Two stiffening frames surround a square vacuum chamber, 305 inside and 311.8 outside with 8.4 corner radii, and each frame consists of two of these parts, which meet at the height of the chamber's axis and are welded to each other there. Each frame supports 146 mm of the chamber's length against 0.1013 MPa at about 200 °C, and the lower parts also rest on two posts, whose 5.5 holes lie 172 either side of the axis and 120 below it, with up to 400 N on each. Insulation begins 186 above and below the axis and 188 to either side, heat spreaders leave 22 mm along the chamber, the welded walls may stand a little wide of their nominal size, and 1,600 are needed a year.

What is asked is bending stiffness in a narrow space round a hot chamber. A flat U of 6.35 mm stainless 304, laser cut and set on edge, puts its full 30 mm depth against the pressure. It is the same metal as a stainless chamber wall, so it welds to it and grows with it.

The opening is 313 wide for a 311.8 chamber. That 1.2 of play lets the rib slide on over walls that welding has moved, and it leaves the legs 29.4 deep.

The pressure gives 0.1013 x 146 = 14.8 N/mm. Near the corner the moment is 14.8 x 305² / 12 = 115 N m, and the leg sees 115,000 / 915 = 125 MPa. Yield is about 140, so in bending the rib alone has a factor of only 1.1. The wall welded to it has to share the load, and this needs a proof test.

Two M5 holes take the post screws. The upper ribs don't use them, but one pattern then serves all four places.

CAD program (build123d, mm):

```python
"""Rib."""

from build123d import *

CASE_W = 432
BORE = 305
WALL = 3.42
WALL_R = 5
OUT = BORE / 2 + WALL
PLATE_T = 6.35
RIB_H = 30
FIT_UP = 1.2
RIB_SCREWS = [(-172, -120), (172, -120)]
JACKET = OUT + RIB_H  # half the room inside the insulation
CUT = Mode.SUBTRACT

with BuildPart() as rib:
    with BuildSketch():
        RectangleRounded(2 * JACKET, 2 * JACKET, 20)
        RectangleRounded(2 * OUT + FIT_UP, 2 * OUT, WALL_R + WALL, mode=CUT)
        Rectangle(CASE_W, CASE_W, align=(Align.CENTER, Align.MIN), mode=CUT)
        with Locations(RIB_SCREWS):
            Circle(2.5, mode=CUT)
    extrude(amount=PLATE_T)

result = rib.part
```
